A shooting turret of about 10 kg turns through 210 degrees on four steel rollers, and needs the track that they run on. The rollers' axes stand on a 158 mm radius; their grooves are 6.4 mm wide with a floor radius of 11.9 mm, and their flanges have a radius of 16 mm. A toothed pulley with a 360 mm bore and a 418.3 mm outside diameter lies on top of the track, and eight M5 screws come down through it on a 193 mm radius. One of them must stand out 4 mm below as the turret's end stop. The drive can put 70 N m through the joint. One is needed a year, for indoor use.

With the rollers inside, the ring's bore becomes the track. A 340 mm bore meets the groove floors, with 0.1 mm to spare, and the rollers' own adjustment takes up the play. The ring is 6 mm thick, so it runs freely in the 6.4 mm grooves. The flanges reach a radius of 174 mm and stay clear of the pulley's bore at 180 mm.

The outside is 418 mm, level with the pulley, so nothing stands out past it.

A flat ring is quickly cut by laser from 6061 plate. Steel rollers would wear bare aluminium, so it is hard anodised.

The eight holes are tapped M5 right through, which lets the long screw pass and serve as the stop. In normal drive each screw's share is 70 / 0.193 / 8 = 45 N. At the stop one screw takes all 363 N.

The part in build123d (millimetres):

```python
"""Race ring."""

from math import cos, radians, sin
from build123d import *

PLATE = 6
RACE_IN = 170
RACE_OUT = 209
RING_BOLT_R = 193
RING_BOLTS = [22.5 + 45 * k for k in range(8)]


def polar(r, angle, centre=(0, 0)):
    return centre[0] + r * cos(radians(angle)), centre[1] + r * sin(radians(angle))


def holes(points, d):
    """Round holes in the open sketch."""
    with Locations(*points):
        Circle(d / 2, mode=Mode.SUBTRACT)


RING_HOLES = [polar(RING_BOLT_R, a) for a in RING_BOLTS]

with BuildPart() as ring:
    with BuildSketch():
        Circle(RACE_OUT)
        holes([(0, 0)], 2 * RACE_IN)
        holes(RING_HOLES, 5)
    extrude(amount=PLATE)

result = ring.part
```
